A vibrating mesh disc turns water into mist at the front of a window robot. It needs a soft ring on each face, the same on both, that keeps water from creeping round the disc and lets it vibrate. That makes 60,000 rings a year.

On the common axis: the disc is 16 mm across and 0.7 mm thick, with a perforated dome 4 mm across in its middle. It lies in a bore 16.6 mm wide and 4.1 mm deep, under a flat steel plate with an 8.4 mm hole. From behind, a 6 mm wick comes through the bore's floor, by a hole 6.3 mm wide, and touches the disc. The mist leaves through the plate's hole.

The disc runs at 108 kHz on 1.5 W and is always wet on one side, sometimes with a mild cleaning agent.

With 4.1 mm of depth and a 0.7 mm disc, each ring has 1.7 mm to fill. I cut it from 2 mm silicone sheet, so the plate squeezes it by 0.3 mm, or 15%. That seals both faces without clamping the disc hard. Silicone stays soft in water.

The outside is 16 mm, the same as the disc, and drops into the bore with 0.3 mm to spare all round. The ring can spread there as it is squeezed.

The hole is 9 mm. It passes the wick with 1.5 mm all round and stays clear of the dome and of the mist, while a band 3.5 mm wide remains for sealing. Both faces are flat, so one die with two round rules cuts it, and the ring has no wrong way up.

The model, in build123d:

```python
"""Atomiser seal."""

from build123d import *

DISC_D = 16
SEAL_T = 2
SEAL_BORE = 9
CUT = Mode.SUBTRACT


def cornered(corners, plane=Plane.XY):
    """An outline through corners (x, y, radius)."""
    with BuildSketch(plane) as outline:
        with BuildLine():
            Polyline(*[c[:2] for c in corners], close=True)
        make_face()
        for x, y, radius in corners:
            if radius:
                fillet(outline.vertices().sort_by_distance((x, y, 0))[0], radius)
    return outline.sketch


SEAL_RULES = [DISC_D, SEAL_BORE]
rules = SEAL_RULES
thickness = SEAL_T

with BuildPart() as piece:
    with BuildSketch():
        for line in rules:
            mode = Mode.ADD if line is rules[0] else CUT
            add(cornered(line), mode=mode) if isinstance(line, list) else Circle(line / 2, mode=mode)
    extrude(amount=thickness)

result = piece.part
```
